- Fork at the upper end of an actuator's rod, forming half of a universal joint.
- Datum: the joint pin's axis, square to the rod. The 12 mm pin fits a 44 mm fork but doesn't bear on its last 3 mm.
- The rod ends in a collar 47 mm from the datum, with an M16 × 1.5 stud 25 mm long. A lock nut 8 mm high must fit between.
- The mating eye is 20 mm wide with a 1.5 mm thrust washer on each side, and has a radius of 16 mm. Its shaft widens to 25 mm at 21 mm from the datum.
- End play along the pin: 0.5 mm.
- The joint folds until rod and shaft stand at 66°. The shaft's housing has a flat face 28 mm from the datum, reaching 27 mm from the shaft's axis toward the fork.
- Force 5.4 kN, both ways. Dry lab. 300 a year.

Eye, washers and play set the gap: 20 + 3 + 0.5 = 23.5 mm. With 44 mm over all, each ear is 10.25 mm thick. The pin presses on the far ear with 2,700 / (12 × 7.25) = 31 MPa, so plain S355 is enough, milled from bar and blackened.

The ears are rounded to 17 mm about the pin, which stays 4 mm short of the shaft's wider part until rod and shaft stand at 90°. Beyond that the ears' straight flanks, also 17 mm from the pin, face it. With the end play all on one side, the wider part overlaps an ear up to 4.9 mm from the shaft's axis, and at 66° it comes to 21 sin 66° − 4.9 cos 66° = 17.2 mm. That clears the flank by only 0.2 mm, so the 17 mm from the pin's axis to each flank gets no plus tolerance. The foot lies 38 mm from the pin's axis, leaving room for the lock nut. Its 16 mm base is threaded right through, and the stud ends just below the gap's floor. The floor is 22 mm from the pin, 6 mm clear of the eye.

Folded to 66°, a square foot would reach 38 cos 66° + 17 sin 66° = 31 mm and strike the housing at 28 mm. Bevels 12 mm high and 4.5 mm deep on both sides bring this down to 27 mm.

The part in CadQuery (millimetres):

```python
"""Rod clevis. The origin is the middle of its foot, with z away from the rod; the joint pin's axis lies along x at z = 38."""

import cadquery as cq

LEAD_IN = 0.5
EYE_W = 20
NEEDLE = (12, 16, 10)
THRUST_WASHER = (12.2, 24, 1.5)  # bore, outside, thickness; one is bonded to each flat of the eye
CLEVIS_W, CLEVIS_D, CLEVIS_H, CLEVIS_BASE = 44, 34, 38, 16
FORK_PLAY = 0.5  # end play of the eye with its bonded washers, along the pin and so square to the rod's thrust
FORK_GAP = EYE_W + 2 * THRUST_WASHER[2] + FORK_PLAY
CLEVIS_HEEL = (12, 4.5)  # height and depth of the rod clevis' bevels, which clear the shaft's housing at full fold
STUD_THREAD = (16, 1.5)

clevis = (
    cq.Workplane("YZ")
    .moveTo(-CLEVIS_D / 2 + CLEVIS_HEEL[1], 0)
    .lineTo(CLEVIS_D / 2 - CLEVIS_HEEL[1], 0)
    .lineTo(CLEVIS_D / 2, CLEVIS_HEEL[0])
    .lineTo(CLEVIS_D / 2, CLEVIS_H)
    .threePointArc((0, CLEVIS_H + CLEVIS_D / 2), (-CLEVIS_D / 2, CLEVIS_H))
    .lineTo(-CLEVIS_D / 2, CLEVIS_HEEL[0])
    .close()
    .moveTo(0, CLEVIS_H)
    .circle(NEEDLE[0] / 2)
    .extrude(CLEVIS_W / 2, both=True)
)

fork = (
    cq.Workplane("XY")
    .workplane(offset=CLEVIS_BASE)
    .box(FORK_GAP, CLEVIS_D, CLEVIS_H + CLEVIS_D, centered=(True, True, False))
)
stud_bore = cq.Workplane("XY").circle(STUD_THREAD[0] / 2).extrude(CLEVIS_BASE)

result = (
    clevis.cut(fork)
    .cut(stud_bore)
    .faces("<X or >X")
    .edges(cq.selectors.RadiusNthSelector(0))
    .chamfer(LEAD_IN)
)
```
